- Soft lining between a rigid forearm shell and the skin, in a prosthetic hand worn all day. Sweat; wiped clean; 30 a year.
- Datum: middle of the shell's inner back at its waist, X toward the hand.
- The shell's inner back is flat for 9.3 mm each side of the middle at the datum. This flat widens by 3° on each side toward the rear.
- Beyond the flat the shell curves down on both sides with a radius of 24 mm.
- The shell ends 64 mm behind the datum.
- Strap openings in the sides begin about 16 mm below the back near the rear, and must stay clear.
- Three windows in the back let air in. Each is 22 × 7.5 mm, from 8 to 30 mm behind the datum; one is in the middle and one 11.5 mm to each side.
- Three air slots in each side, 8 × 3.5 mm, lie in a row from 10 to 39 mm behind the datum. The highest begins about 11 mm below the back.
- A spring catch for the tensioner, 8 mm wide between two 1 mm slits, runs along the middle of the back from 43 mm behind the datum to the rear end. It must be free to bend inward 0.7 mm.
- The forearm is 65 mm wide near the rear, where the shell is 73 mm wide inside.

Firm 2 mm foam is thick enough to take the hardness off the shell and leaves room for a 65 mm forearm. It is cut flat from sheet and bends into the curve as it is glued in, so it needs no forming tool. A strip 14 mm wide along the middle, from 40 mm behind the datum to the rear, stays free of glue, so that the catch can still bend.

The flat middle tapers with the shell, at 3° a side, so the curved wings start where the shell's own curve starts and lie without creases. The liner is 60 mm long, from 2 mm to 62 mm behind the datum, which leaves the shell's rounded rear edge free.

Each wing follows the 24 mm radius through 66°. It then ends 24 × (1 − cos 66°) = 14 mm below the back, just above the strap openings. Going further would put foam in the strap's way.

A plain liner of this size would cover all three windows and about two thirds of the side slots, and so shut out the air that should dry the sweat. This one therefore has three 4 mm holes over each window, at 12, 19 and 26 mm behind the datum, and a notch 5 mm deep in the lower edge of each wing, from 9 to 41 mm behind the datum. In the notch the wing stops at 54°, which is 24 × (1 − cos 54°) = 9.9 mm below the back and about 1 mm above the highest slot.

The part in CadQuery (millimetres):

```python
"""Arm liner."""

import math
import cadquery as cq

BACK_FLARE = 3
ARM_ROOM_HALF = 33.3
ARM_ROOM_R = 24
FOAM_T = 2
ARM_LINER_FROM, ARM_LINER_L, ARM_LINER_WRAP = -2, 60, 66
VENT_D, VENT_X, VENT_PITCH = 4, -19, (7, 11.5)  # three holes over each of the shell's three windows
NOTCH_X, NOTCH_L, NOTCH_WRAP = -26, 32, 54  # clear of the side slots; the wing's slant brings it 1 mm forward at the edge


def wing(plane, radius, wrap, thickness=FOAM_T):
    """The section of a liner's curved side, which starts level at the origin."""

    def at(r, angle):
        a = math.radians(angle)
        return r * math.sin(a), r * math.cos(a) - radius

    inner = radius - thickness
    return (
        cq.Workplane(plane)
        .moveTo(0, 0)
        .threePointArc(at(radius, wrap / 2), at(radius, wrap))
        .lineTo(*at(inner, wrap))
        .threePointArc(at(inner, wrap / 2), at(inner, 0))
        .close()
    )


def arm_liner_flat(x):
    """Half the width of the liner's flat middle, x from the gauntlet's waist."""
    return ARM_ROOM_HALF - ARM_ROOM_R - x * math.tan(math.radians(BACK_FLARE))


front, rear = [(x, arm_liner_flat(x)) for x in (ARM_LINER_FROM, ARM_LINER_FROM - ARM_LINER_L)]
flare = math.radians(BACK_FLARE)
side_plane = cq.Plane(
    origin=(*rear, 0),
    xDir=(math.sin(flare), math.cos(flare), 0),
    normal=(math.cos(flare), -math.sin(flare), 0),
)
side = wing(side_plane, ARM_ROOM_R, ARM_LINER_WRAP).extrude(ARM_LINER_L / math.cos(flare))

# notch, square to the foam
notch = (
    cq.Workplane("XY")
    .box(NOTCH_L, ARM_ROOM_R / 2, 4 * FOAM_T, centered=(True, False, True))
    .translate((0, 0, ARM_ROOM_R))
    .rotate((0, 0, 0), (1, 0, 0), -NOTCH_WRAP)
    .rotate((0, 0, 0), (0, 0, 1), -BACK_FLARE)
    .translate((NOTCH_X, arm_liner_flat(NOTCH_X), -ARM_ROOM_R))
)

liner = (
    cq.Workplane("XY")
    .polyline([(rear[0], 0), (front[0], 0), front, rear])
    .close()
    .extrude(-FOAM_T)
    .union(side)
    .cut(notch)
    .mirror("XZ", union=True)
)
vents = (
    cq.Workplane("XY", origin=(VENT_X, 0, -ARM_ROOM_R))
    .rarray(*VENT_PITCH, 3, 3)
    .circle(VENT_D / 2)
    .extrude(2 * ARM_ROOM_R)
)

result = liner.cut(vents)
```
